Base of a carriage on two rails. X runs along them, Y = 0 is midway; points are (X, Y) in mm.

- Rail blocks: (-160 and 690, ±340), M5 on 36 x 32.
- Screw bracket below: (675, -275), M6 on 20 x 36.
- Guide bushings, 32 body: (-130 and 700, ±190), M5 on 30.4 square.
- Lift cylinders, 50 pilot: (-130 and 700, 40), M8 on 46.5 square; 990 N each.
- Upright: (50, 375), M8 on 40 square.
- Strikers below: (-75 and 775, -60), M8 on 30 x 20.
- A 30 mm square lance passes at (65, 0). At the bottom of its stroke its 40 mm square holder comes through too, with a 4 mm cable behind it.
- Cable chain: foot (645, -200), descends at (458, -200).
- The head's air tube loops up at (260, -60).
- Valves and bus node along the front edge; a tow bracket for cables at the rear, X = -100.
- A motor on the frame hangs 22.5 mm above the blocks, Y -305 to -245. At the right end of travel it reaches over the plate as far as X = 595.
- 20 a year.

All these seats must agree with one another, so they share one plate: 6061-T6, laser-cut, with bores and counterbores milled in one set-up.

It is 15 mm thick. Each cylinder stands near the line between two blocks 680 mm apart. Its 990 N gives 990 x 680 / 4 = 168 N m on a strip 140 mm wide, less the 50 mm bore: (140 - 50) x 15² / 6 = 3,375 mm³, so 50 MPa. The thickness also gives M5 screws 15 mm of thread.

Three windows let the cable chain and the air tube through and save about 12 kg. The lance has its own 50 x 54 mm opening, which catches it when it is knocked.

The motor leaves only 7.5 mm over the plate, so the bracket's screw heads are sunk. Bushing bores are 0.2 mm wide, to align the bushings on their rods before tightening. An ear carries the right striker, a tab the upright.

The model, in CadQuery:

```python
"""Carriage plate. Z = 0 is the floor; the plate's underside lies on the rail blocks at Z = 1680."""

import cadquery as cq

BOTH = (-1, 1)
CLEAR = {3: 3.4, 4: 4.5, 5: 5.5, 6: 6.6, 8: 9, 10: 11, 12: 13.5}
GRID = 40
POST = 80
FRAME_X = 1090
TOP = 1650
WORKING, OVERRUN, ABSORBER_STROKE = (-750, 50), 15, 25  # the carriage meets a shock absorber 15 beyond its working travel
TRAVERSE = (WORKING[0] - OVERRUN - ABSORBER_STROKE, WORKING[1] + OVERRUN + ABSORBER_STROKE)
RAIL_Y = 340
RUNNER_XS = (-160, 690)
RUNNER_H = 30
RUNNER_GRID = (36, 32)
SCREW_Y = -275
NUT_X = 695
NUT_BRACKET_T = 40
NUT_BRACKET_GRID = (20, 36)
STOP_Y = -60
ABSORBER_L = 120
STRIKER, STRIKER_GRID = (50, 40, 85), (30, 20)
STRIKER_XS = [s * (FRAME_X - POST - ABSORBER_L - STRIKER[0] / 2) - end for s, end in zip(BOTH, TRAVERSE)]
DECK_Z0, DECK_T = TOP + RUNNER_H, 15
DECK_Z = DECK_Z0 + DECK_T
DECK_X, DECK_Y = (-205, 745), (-365, 385)
WINDOW_X, RIB_Y, WINDOW_BACK = (-65, 605), -100, 310
WINDOWS = [(WINDOW_X, (-240, -142)), ((125, WINDOW_X[1]), (RIB_Y, WINDOW_BACK)), ((WINDOW_X[0], 95), (60, WINDOW_BACK))]
HEAD_X, ROD_SPAN, ROD_Y, CYLINDER_Y = 285, 830, 190, 40
LIFT_XS = [HEAD_X + s * ROD_SPAN / 2 for s in BOTH]
ROD_SPOTS = [(x, s * ROD_Y) for x in LIFT_XS for s in BOTH]
BUSHING_D = 32
BUSHING_GRID = 30.4
BUSHING_PLAY = 0.2  # the bushings are aligned on their rods before their flanges are tightened
RISER_PILOT = 50
MANIFOLD_AT = (-55, -315)
MANIFOLD_HOLES = [(-87, 0), (87, 0)]
REGULATORS = [(150, -280), (200, -280)]
REGULATOR_HOLES = [(-15, -12), (15, 12)]
NODE_AT = (332, -339)
NODE_HOLES = [(-97, -12), (97, -12)]
CYLINDER_GRID = 46.5
LANCE_X = 65
UPRIGHT_X = 50
UPRIGHT_Y = 375
LANCE_WAY = 50
LANCE_WAY_Y = (-25, 29)
CHAIN_HOLES = [(-27, -16), (-27, 16)]
CHAIN_X, CHAIN_Y = 645, -200
TOW_X = -100
TOW_HOLES = [(25, 350), (25, 372)]


def four(x, y, grid):
    return [(x + a * grid[0] / 2, y + b * grid[1] / 2) for a in BOTH for b in BOTH]


def around(centre, offsets):
    return [(centre[0] + x, centre[1] + y) for x, y in offsets]


def span(size, middle=0):
    return middle - size / 2, middle + size / 2


def slab(xs, ys, zs, radius):
    return (
        cq.Workplane("XY")
        .box(xs[1] - xs[0], ys[1] - ys[0], zs[1] - zs[0], centered=False)
        .edges("|Z")
        .fillet(radius)
        .translate((xs[0], ys[0], zs[0]))
    )


CORES = four(0, 0, (GRID, GRID))
RUNNER_BOLTS = [p for x in RUNNER_XS for s in BOTH for p in four(x, s * RAIL_Y, RUNNER_GRID)]
BRACKET_BOLTS = four(NUT_X - NUT_BRACKET_T / 2, SCREW_Y, NUT_BRACKET_GRID)
BUSHING_BOLTS = [p for x, y in ROD_SPOTS for p in four(x, y, (BUSHING_GRID,) * 2)]
CYLINDER_HOLES = four(0, 0, (CYLINDER_GRID,) * 2)
CYLINDER_BOLTS = [p for x in LIFT_XS for p in around((x, CYLINDER_Y), CYLINDER_HOLES)]
UPRIGHT_BOLTS = around((UPRIGHT_X, UPRIGHT_Y), CORES)
STRIKER_BOLTS = [p for x in STRIKER_XS for p in four(x, STOP_Y, STRIKER_GRID)]
TOW_BOLTS = around((TOW_X, 0), TOW_HOLES)
REGULATOR_BOLTS = [p for spot in REGULATORS for p in around(spot, REGULATOR_HOLES)]
RUNNER_SINK, BRACKET_SINK = 8.2, 6.5
DECK_SEATS = [(x, y, BUSHING_D + BUSHING_PLAY) for x, y in ROD_SPOTS] + [(x, CYLINDER_Y, RISER_PILOT) for x in LIFT_XS]
LEAD_IN = 0.5


def seat(body, x, y, z, d):
    """A bored seat that opens upward, with its lead-in."""
    return body.faces(">Z").workplane(origin=(x, y, z)).cskHole(d, d + 2 * LEAD_IN, 90)


(x0, x1), (y0, y1), (tab0, tab1), tab_y = DECK_X, DECK_Y, span(POST + 20, UPRIGHT_X), UPRIGHT_Y + POST / 2 + 3
(ear0, ear1), ear_x = span(STRIKER[1] + 20, STOP_Y), STRIKER_XS[1] + STRIKER[0] / 2
plate = (
    cq.Workplane("XY", origin=(0, 0, DECK_Z0))
    .polyline([(x0, y0), (x1, y0), (x1, ear0), (ear_x, ear0), (ear_x, ear1), (x1, ear1), (x1, y1),
               (tab1, y1), (tab1, tab_y), (tab0, tab_y), (tab0, y1), (x0, y1)])
    .close()
    .extrude(DECK_T)
    .edges("|Z")
    .fillet(8)
)
for xs, ys in WINDOWS:
    plate = plate.cut(slab(xs, ys, (DECK_Z0, DECK_Z), 20))
plate = plate.cut(slab(span(LANCE_WAY, LANCE_X), LANCE_WAY_Y, (DECK_Z0, DECK_Z), 6))  # catches the lance when it is knocked
for x, y, d in DECK_SEATS:
    plate = seat(plate, x, y, DECK_Z, d)

plate = (
    plate.faces(">Z")
    .workplane(origin=(0, 0, DECK_Z))
    .pushPoints(RUNNER_BOLTS)
    .cboreHole(CLEAR[5], 11, RUNNER_SINK)
    .pushPoints(BRACKET_BOLTS)
    .cboreHole(CLEAR[6], 11, BRACKET_SINK)
    .pushPoints(CYLINDER_BOLTS + UPRIGHT_BOLTS + STRIKER_BOLTS)
    .hole(CLEAR[8])
    .pushPoints(BUSHING_BOLTS + TOW_BOLTS + around(MANIFOLD_AT, MANIFOLD_HOLES))
    .hole(5)
    .pushPoints(REGULATOR_BOLTS + around(NODE_AT, NODE_HOLES) + around((CHAIN_X, CHAIN_Y), CHAIN_HOLES))
    .hole(4)
)

result = plate
```
